The last shaft of a planetary gearbox carries three planets at the rear and turns a tool at the front. Datum: the rear face, next to the planets.

- Planets: on three Ø6 pins on a Ø30 circle, loaded 4.8 mm behind the face.
- Centre of the rear face: a small bearing, Ø11 × 5, for the sun gear ahead of which this shaft turns.
- Two ball bearings, 17 mm bore, at 8 to 18 and 22.5 to 32.5 mm, with a loose spacer between their inner rings, ground to suit for 150 N of preload. Two circlips in the housing keep their outer rings from moving toward each other.
- Tool hub: bore Ø14, key 5 × 5 × 22 centred at 45 mm. It presses on the front inner ring and is drawn back by an M5 screw in the shaft's end, at 58 mm.
- Housing bore round the rear end: Ø42.

Peak torque is 28.2 N m both ways. A 100 N side push acts 229 mm from the datum. Greased inside. 200 a year.

Making carrier and shaft in one piece leaves no joint to slip at 28.2 N m. It is turned from 42CrMo4, and the seats are ground.

The carrier is Ø40, 1 mm clear of the housing all round, and 7.5 mm thick to hold the pins. Each pin brings 28.2 / (3 × 0.015) = 627 N. Its hole is reamed 0.025 mm under 6 mm for a press fit.

A Ø21 collar, 0.5 mm long, touches only the inner ring of the rear bearing. The Ø17 seat ends at 32 mm, half a millimetre short of the front bearing's face. The hub therefore presses on the ring and not on the shaft, and the end screw preloads both bearings.

At Ø14 the torsion is 52 MPa before the keyway's notch effect. The side push adds about 73 MPa of bending. The rear pocket has a smaller relief behind it, so the little bearing's inner ring runs free.

The model, in CadQuery:

```python
"""Output shaft."""

import cadquery as cq

PITCH = {2: 0.4, 2.5: 0.45, 3: 0.5, 4: 0.7, 5: 0.8, 6: 1, 8: 1.25}  # ISO metric coarse
DRILL_POINT = 0.3  # length of a 118 degree point over its diameter
LEAD = 0.3  # lead-in chamfer of small fits
BEARING_GRIP = 0.006  # k5: a journal is so much over its bearing's bore

B685 = (5, 11, 5)
B6003 = (17, 35, 10)
MODULE, SUN_TEETH, PLANET_TEETH, PLANETS = 0.5, 24, 36, 3
PIN_CIRCLE = MODULE * (SUN_TEETH + PLANET_TEETH)
NEEDLE = (6, 10, 8)
CARRIER_D, OUTPUT_CARRIER_T = 40, 7.5
STAGE_2_Y = 61
PILOT_SEAT = 0.005
ADAPTER_L = 24
BARREL_L, COLLAR_L = 48, 12
COLLAR_Y = ADAPTER_L + BARREL_L
PLATE_Y = COLLAR_Y + COLLAR_L
OUTPUT_PILOT_L = 9.5
MAIN_BEARING_Y = STAGE_2_Y + OUTPUT_CARRIER_T + 0.5  # this and the other stations count from the gearbox's motor end; the shaft's rear face, the datum, lies at STAGE_2_Y
NOSE_END = PLATE_Y + OUTPUT_PILOT_L
ABUTMENT_D = 21  # of the spacer and the shaft's shoulder, which bear on these inner rings; the hub's boss is 1 larger
OUTPUT_D, SHOULDER_Y, OUTPUT_END = 14, NOSE_END - 0.5, PLATE_Y + 35
KEY_W = 5
KEY_L = 22
KEY_DEPTH = 3
KEY_Y = OUTPUT_END - 13
# Each step is one diameter of a turned piece from y0 to y1, with 45 degree chamfers c0 and c1 at these ends: (d, y0, y1, c0, c1)
OUTPUT_SHAFT = [
    (CARRIER_D, 0, OUTPUT_CARRIER_T, LEAD, 0),
    (ABUTMENT_D, OUTPUT_CARRIER_T, MAIN_BEARING_Y - STAGE_2_Y, 0, 0),
    (B6003[0] + BEARING_GRIP, MAIN_BEARING_Y - STAGE_2_Y, SHOULDER_Y - STAGE_2_Y, 0, LEAD),
    (OUTPUT_D - 0.015, SHOULDER_Y - STAGE_2_Y, OUTPUT_END - STAGE_2_Y, 0, 0.5),
]
OUTPUT_BORE = [(B685[1] - PILOT_SEAT, 0, B685[2], LEAD, 0), (8.5, B685[2], B685[2] + 1, 0, 0)]
TAP_D, TAP_DEPTH = 5, 12
TAP_DRILL_D = TAP_D - PITCH[TAP_D]
TAP_DRILL_DEPTH = TAP_DEPTH + 1.6 * PITCH[TAP_D]


def contour(steps, inside=False):
    """The (diameter, y) corners of turned steps, with their chamfers."""
    grow, points = (2 if inside else -2), []
    for d, y0, y1, c0, c1 in steps:
        points += [(d + grow * c0, y0), (d, y0 + c0)] if c0 else [(d, y0)]
        points += [(d, y1 - c1), (d + grow * c1, y1)] if c1 else [(d, y1)]
    return points


def revolved(points):
    """A round body about the y axis from the (diameter, y) corners of its half section."""
    return (
        cq.Workplane("XY")
        .polyline([(d / 2, y) for d, y in points])
        .close()
        .revolve(360, (0, 0, 0), (0, 1, 0))
    )


def turned(steps, inside=False):
    """A round body, or the inside of a stepped bore."""
    return revolved([(0, steps[0][1]), *contour(steps, inside), (0, steps[-1][2])])


keyway = (
    cq.Workplane("XY", origin=(0, KEY_Y - STAGE_2_Y, OUTPUT_D / 2 - KEY_DEPTH))
    .slot2D(KEY_L, KEY_W, 90)
    .extrude(KEY_DEPTH)
)

end = OUTPUT_END - STAGE_2_Y
output_tap = revolved([
    (0, end),
    (TAP_D, end),
    (TAP_D, end - TAP_DEPTH),
    (TAP_DRILL_D, end - TAP_DEPTH),
    (TAP_DRILL_D, end - TAP_DRILL_DEPTH),
    (0, end - TAP_DRILL_DEPTH - DRILL_POINT * TAP_DRILL_D),
])

result = (
    turned(OUTPUT_SHAFT)
    .cut(turned(OUTPUT_BORE, inside=True))
    .cut(keyway)
    .copyWorkplane(cq.Workplane("XZ"))
    .polarArray(PIN_CIRCLE / 2, 90, 360, PLANETS)
    .cskHole(NEEDLE[0] - 0.025, NEEDLE[0] + 0.4, 90, OUTPUT_CARRIER_T)
    .cut(output_tap)
)
```
